A belt pulley turns the wave generator of a robot's wrist gear through this shaft. Positions run from the gear's mounting face, positive toward the pulley.

- Small bearing 4 x 9 x 4 in the gear's output, from -12 to -8; inner ring 5.6 mm over its land.
- Wave generator: bore 8 mm, from -5.5 to 6.5. It is bonded on, and its thrust must reach the main bearing.
- Main bearing 8 x 16 x 5, from 7.5 to 12.5; land 10.6 mm.
- Lip seal 8 x 12 x 3, from 12.8 to 15.8. It keeps the gear's grease in.
- Pulley: bore 8 mm, from 17 to 25.
- Keys 2 x 2 x 8 for wave generator and pulley.
- Peak torque 0.37 N m, up to 6,250 rpm.
- Yearly need: 300.

At 0.37 N m the shaft is lightly loaded: each key presses with 93 N on about 7 mm² of shaft, or 13 MPa. Running true and keeping the grease in decide the shape.

It is turned from C45, 37 mm long, with both bearing seats ground in one holding. A collar of 10 mm, only 1 mm wide, fills the gap between wave generator and main bearing. It passes on the thrust toward the pulley, which comes when the arm drives the motor, and is lower than the bearing's land, so it touches the inner ring alone. When the motor drives, the thrust points the other way, and the bond and the main bearing's press fit carry it.

The main seat, 8.006 mm, runs on to 15.8 mm, past the bearing and under the seal. The lip thus gets a ground track without a second grinding. But C45 as delivered stays under 30 HRC, and the lip would wear a groove in it. So the seat is induction hardened under the lip, from 12.5 to 15 mm, to at least 45 HRC and at least 0.5 mm deep, and is ground afterwards. The pulley's keyway starts only 1 mm further on, and its edges could overheat and crack. Both keyways are therefore milled after the hardening, with a carbide cutter, as the heat may harden that end too. Beyond the seat the shaft drops to 7.97 mm for the pulley, and is the same under the wave generator.

At the far end a 4.006 mm seat and a 5 mm shoulder take the small bearing. Both keyways are 8 mm long and 1.2 deep and lie on the same side, so one milling set-up cuts them.

The part in FreeCAD (millimetres):

```python
"""J5 input shaft."""

import FreeCAD as App
import Part
from FreeCAD import Vector

SLIP = 0.03  # play of a spigot or a bonded seat
PIN_GRIP = 0.02
FORE_DECK = 44
END_PLAY = 0.3
SEAT_K5 = 0.006

# The small motor's shaft and key
SHAFT = 8
OUT = 22
KEY_WIDTH, KEY_LENGTH, KEY_DEPTH = 2, 8, 1.2
KEY_Z = OUT - 1 - KEY_LENGTH / 2

# Bearings 684 and 688; land: diameter over the inner ring
TAIL_BORE, TAIL_WIDTH, TAIL_LAND = 4, 4, 5.6
FRONT_BORE, FRONT_WIDTH, FRONT_LAND = 8, 5, 10.6

# The cup gear
FLANGE = 10
DEPTH = 15.5
OUT_T = 7.5
CAM_W = 6
HUB_L = 6
SEAL_WIDTH = 3
HEAD_SUNK = 2.5
CAM_SUNK = 3.5
J5_SEAT_Z = 41
EDGE = 0.3


def revolved(outline):
    """A solid about z from points (r, z)."""
    points = [Vector(r, 0, z) for r, z in outline]
    face = Part.Face(Part.makePolygon(points + points[:1]))
    return face.revolve(Vector(0, 0, 0), Vector(0, 0, 1), 360)


def keyway(z):
    x, r = SHAFT / 2, (KEY_WIDTH - PIN_GRIP) / 2
    low, high = z - KEY_LENGTH / 2 + r, z + KEY_LENGTH / 2 - r
    slot = Part.Wire([
        Part.LineSegment(Vector(x, r, low), Vector(x, r, high)).toShape(),
        Part.Arc(Vector(x, r, high), Vector(x, 0, high + r), Vector(x, -r, high)).toShape(),
        Part.LineSegment(Vector(x, -r, high), Vector(x, -r, low)).toShape(),
        Part.Arc(Vector(x, -r, low), Vector(x, 0, low - r), Vector(x, r, low)).toShape(),
    ])
    return Part.Face(slot).extrude(Vector(-KEY_DEPTH, 0, 0))


def abutment(land):
    """A shoulder that touches the inner ring only."""
    return land - 0.6


cam_top = FLANGE - CAM_SUNK
head_seat = FLANGE - HEAD_SUNK  # where the input shaft's upper bearing starts
# The middles of the keys: in the wave generator, and in the pulley, level with the motor's
keys = (cam_top - CAM_W - HUB_L + KEY_LENGTH / 2, KEY_Z + FORE_DECK - J5_SEAT_Z)
cap_top = head_seat + FRONT_WIDTH + END_PLAY + SEAL_WIDTH

# Carries a cup gear's wave generator and pulley, in the gear's frame. The seal runs on the ground bearing seat.
floor = OUT_T - DEPTH
start = floor - TAIL_WIDTH
end = keys[1] + OUT - KEY_Z
tail_r = (TAIL_BORE + SEAT_K5) / 2
tail_stop_r = abutment(TAIL_LAND) / 2
shaft_r = (SHAFT - SLIP) / 2
front_stop_r = abutment(FRONT_LAND) / 2
front_r = (FRONT_BORE + SEAT_K5) / 2

outline = [
    (0, start),
    (tail_r - EDGE, start), (tail_r, start + EDGE),
    (tail_r, floor),
    (tail_stop_r - EDGE, floor), (tail_stop_r, floor + EDGE),
    (tail_stop_r, floor + 1.5),
    (shaft_r - EDGE, floor + 1.5), (shaft_r, floor + 1.5 + EDGE),
    (shaft_r, cam_top),
    (front_stop_r - EDGE, cam_top), (front_stop_r, cam_top + EDGE),
    (front_stop_r, head_seat - EDGE), (front_stop_r - EDGE, head_seat),
    (front_r, head_seat),
    (front_r, cap_top),
    (shaft_r, cap_top),
    (shaft_r, end - EDGE), (shaft_r - EDGE, end),
    (0, end),
]

# Induction hardened under the seal's lip, z = 12.5 to 15, to at least 45 HRC and 0.5 deep; then the keyways are milled, and the seats ground
piece = revolved(outline)
for z in keys:
    piece = piece.cut(keyway(z))

result = piece
Part.show(result)
```
